An air cylinder turns a gripper's shaft through this lever. Measure everything from the shaft axis, with the gripper shut.

- **Shaft:** 25 mm, with an 8 x 7 x 28 mm key on top, 4 mm deep in the shaft. The lever slides on from the shaft's end.
- **Cylinder pin:** 106.8 mm up and 45.3 mm outward. The eye takes a bush of 18 mm outside diameter and 22 mm length, and works in a clevis slot 22.4 mm wide. Toward the cylinder, stay within 19 mm of the pin.
- **Fixed plate:** it fills the space from 24 mm outward, between 36.5 and 46.5 mm up.
- **Below:** 70 mm is free.
- **Fixed rail:** it fills the space from 53 mm inward, above 106.5 mm up.

The lever swings 40 degrees inward from here. The cylinder pushes 1560 N, and the torque reaches 173 N m and reverses with every cycle, 1.4 million times a year. No play may develop on the shaft. 160 a year.

A straight lever would lean 23 degrees and run into the fixed plate. This one rises straight to an elbow at 68 mm, then bends out to the pin. Beside the plate it is about 21 mm wide from its centre line, so at least 3 mm stays free. The inner corner of the bend has a 30 mm radius. At the end of the swing, the lever passes the rail's lower edge with 2.7 mm free.

It is milled from C45, 20 mm thick, which leaves 1.2 mm on each side in the clevis. The elbow is loaded most at the end of the swing, where 1560 N x 59 mm on a 36 x 20 section gives 21 MPa.

The key is the hard spot: 173 N m at 12.5 mm radius is 13.8 kN on 20 x 3 mm, or 231 MPa. As the torque reverses, a loose key would hammer. So the hub is slit by 2 mm below the shaft, and an M8 screw clamps it tight.

Both bores are cut in one set-up to hold their distance. The keyway is broached, and the lever is zinc-plated with its fits masked.

The part in CadQuery (millimetres):

```python
"""Crank lever."""

from math import cos, radians, sin
import cadquery as cq

CLEARANCE = {3: 3.4, 4: 4.5, 5: 5.5, 6: 6.6, 8: 9, 10: 11, 12: 13.5}
EDGE = 0.5  # lead-in of bores
SHAFT_D = 25
LEVER_KEY = (8, 7, 28, 4)
KEY_ROOM = 0.3
LEVER_R, LEVER_ANGLE, LEVER_T, LEVER_HUB, LEVER_ELBOW, LEVER_ELBOW_R, LEVER_EYE = 116, 23, 20, 24, 68, 18, 15
LUG_L, LUG_W, LUG_SCREW, SLIT = 40, 30, 31, 2
PIN_X, PIN_Z = LEVER_R * sin(radians(LEVER_ANGLE)), LEVER_R * cos(radians(LEVER_ANGLE))
EYE_BUSH_D = 18


def keyway_top(d, key):
    """From the axis to the floor of a hub's keyway."""
    return d / 2 - key[3] + key[1] + KEY_ROOM


def tangent_normals(a, ra, b, rb):
    """The directions, right and left, from the centres of two circles to their common tangents."""
    along = (b - a).normalized()
    lean = (ra - rb) / (b - a).Length
    left = cq.Vector(-along.y, along.x, 0)
    return [along * lean + left * s * (1 - lean**2) ** 0.5 for s in (-1, 1)]


def lever_outline():
    """x runs from the shaft up to the elbow; the eye leans outward."""
    hub, elbow, eye = cq.Vector(0, 0, 0), cq.Vector(LEVER_ELBOW, 0, 0), cq.Vector(PIN_Z, PIN_X, 0)
    right1, left1 = tangent_normals(hub, LEVER_HUB, elbow, LEVER_ELBOW_R)
    right2, left2 = tangent_normals(elbow, LEVER_ELBOW_R, eye, LEVER_EYE)
    neck_x = -((LEVER_HUB**2 - (LUG_W / 2) ** 2) ** 0.5)
    hub_x, hub_y = -LEVER_HUB * cos(radians(60)), LEVER_HUB * sin(radians(60))

    hub_right, hub_left = right1 * LEVER_HUB, left1 * LEVER_HUB
    elbow_start, elbow_end = elbow + right1 * LEVER_ELBOW_R, elbow + right2 * LEVER_ELBOW_R
    elbow_mid = elbow + (right1 + right2).normalized() * LEVER_ELBOW_R
    eye_right, eye_left = eye + right2 * LEVER_EYE, eye + left2 * LEVER_EYE
    eye_tip = eye + (eye - elbow).normalized() * LEVER_EYE
    # inner corner, where the two left tangents of the elbow meet
    corner = elbow + (left1 + left2) * (LEVER_ELBOW_R / (1 + left1.dot(left2)))

    return (
        cq.Workplane("XY")
        .moveTo(-LUG_L, -LUG_W / 2)
        .lineTo(neck_x, -LUG_W / 2)
        .threePointArc((hub_x, -hub_y), (hub_right.x, hub_right.y))
        .lineTo(elbow_start.x, elbow_start.y)
        .threePointArc((elbow_mid.x, elbow_mid.y), (elbow_end.x, elbow_end.y))
        .lineTo(eye_right.x, eye_right.y)
        .threePointArc((eye_tip.x, eye_tip.y), (eye_left.x, eye_left.y))
        .lineTo(corner.x, corner.y)
        .lineTo(hub_left.x, hub_left.y)
        .threePointArc((hub_x, hub_y), (neck_x, LUG_W / 2))
        .lineTo(-LUG_L, LUG_W / 2)
        .close()
    )


part = (
    lever_outline()
    .extrude(LEVER_T / 2, both=True)
    .edges(cq.selectors.BoxSelector((60, 18, -1), (62, 20, 1)))
    .fillet(30)
    .edges(cq.selectors.BoxSelector((-20, -LUG_W / 2 - 1, -1), (-18, LUG_W / 2 + 1, 1)))
    .fillet(9)
    .edges("|Z and <X")
    .fillet(2)
)
part = (
    part.faces(">Z")
    .workplane(origin=(0, 0, 0))
    .hole(SHAFT_D)
    .pushPoints([(PIN_Z, PIN_X)])
    .hole(EYE_BUSH_D)
)
part = part.edges("%CIRCLE").filter(lambda e: e.IsClosed()).chamfer(EDGE)

keyway = cq.Workplane("XY").box(
    keyway_top(SHAFT_D, LEVER_KEY), LEVER_KEY[0], LEVER_T, centered=(False, True, True)
)
slit = cq.Workplane("XY").box(LUG_L, SLIT, LEVER_T).translate((-LUG_L / 2, 0, 0))
screw_plane = cq.Workplane("XZ", origin=(-LUG_SCREW, 0, 0))
clearance_hole = screw_plane.circle(CLEARANCE[8] / 2).extrude(-LUG_W)
screw_hole = screw_plane.circle(8 / 2).extrude(LUG_W)

result = part.cut(keyway).cut(slit).cut(clearance_hole).cut(screw_hole)
```
